We need the moving valve member of an air regulator, 100,000 a year. It closes upward on a 9 mm seat, with 1.0 MPa supply below and outlet pressure above. Supply pressure must have little effect on the force that opens it.

Heights are from the seat.
- A rubber ring, 1.5 mm thick when shut, is bonded on and does the sealing.
- A 4.1 mm bore from 12 to 18 mm up guides the top end.
- A diaphragm's seat pushes down on the tip. It has a 45° cone round a 1.5 mm vent hole, which the tip must close. With the tip 23.5 mm up, the setting can be slackened fully.
- Below, a closed well of 8 mm bore has its mouth 7 mm down; the mouth must stop the part after 3.5 mm. A 1.5 mm cord O-ring seals in the well.
- A 7 mm return spring in the well meets the part 13 mm down.

Air passes round it inside a 14 mm bore. Conditions: damp air, 5 to 60 °C.

Supply pressure on a plain 9 mm valve would hold it shut with π/4 × 9² × 1.0 = 64 N. So the tail is sealed in the 8 mm well, and a 2.2 mm hole up the middle, met by a 1.5 mm cross hole just above the rubber, brings outlet pressure under it. That leaves π/4 × (9² − 8²) × 1.0 = 13 N.

Every outside surface is round on one axis, so it is turned from bar. Brass C360 cuts cleanly, slides well and does not rust in damp air.

The stem is 4 mm thick, which leaves 51 mm² for air inside the seat. Its 45° tip closes the vent. The head is 10.5 mm across, so it backs the rubber beyond the 9 mm seat, and its underside lies 3.5 mm above the well's mouth for the travel asked.

The tail is 7.76 mm, free in its bore. Its groove, 5.6 mm at the root, squeezes the O-ring's cord to 1.2 mm.

The model, in CadQuery:

```python
"""Poppet. Its origin lies on its axis, 7 mm above the seat."""

import cadquery as cq

SEAT_Z = -7
STEM_D = 4
GLAND_H, GLAND_GAP = 2, 1.2  # recess for an O-ring of 1.5 cord
HEAD_D, HEAD_T, FACE_T, TAIL_D, TAIL_Z, TIP_Z, TAIL_RING_Z = 10.5, 2, 1.5, 8, -20, 16.5, -17
HEAD_Z, BALANCE_D, BALANCE_Z, CROSS_D, CROSS_Z = SEAT_Z - FACE_T, 2.2, -4.6, 1.5, -5.5

POPPET_PROFILE = [(0.5, TIP_Z), (STEM_D / 2, TIP_Z - 1.5), (STEM_D / 2, HEAD_Z), (HEAD_D / 2, HEAD_Z), (HEAD_D / 2, HEAD_Z - HEAD_T),
                  (TAIL_D / 2 - 0.12, HEAD_Z - HEAD_T), (TAIL_D / 2 - 0.12, TAIL_Z + 0.3), (TAIL_D / 2 - 0.42, TAIL_Z)]

part = (
    cq.Workplane("XZ")
    .polyline([(0, TIP_Z), *POPPET_PROFILE, (0, TAIL_Z)])
    .close()
    .revolve(360, (0, 0, 0), (0, 1, 0))
)

groove = (
    cq.Workplane("XY", origin=(0, 0, TAIL_RING_Z - GLAND_H / 2))
    .circle(HEAD_D / 2)
    .circle(TAIL_D / 2 - GLAND_GAP)
    .extrude(GLAND_H)
)

# these holes lead outlet pressure under the tail, which balances the poppet
balance_hole = cq.Workplane("XY", origin=(0, 0, TAIL_Z)).circle(BALANCE_D / 2).extrude(BALANCE_Z - TAIL_Z)
cross_hole = cq.Workplane("XZ", origin=(0, 0, CROSS_Z)).circle(CROSS_D / 2).extrude(STEM_D, both=True)

result = part.cut(groove).cut(balance_hole).cut(cross_hole)
```
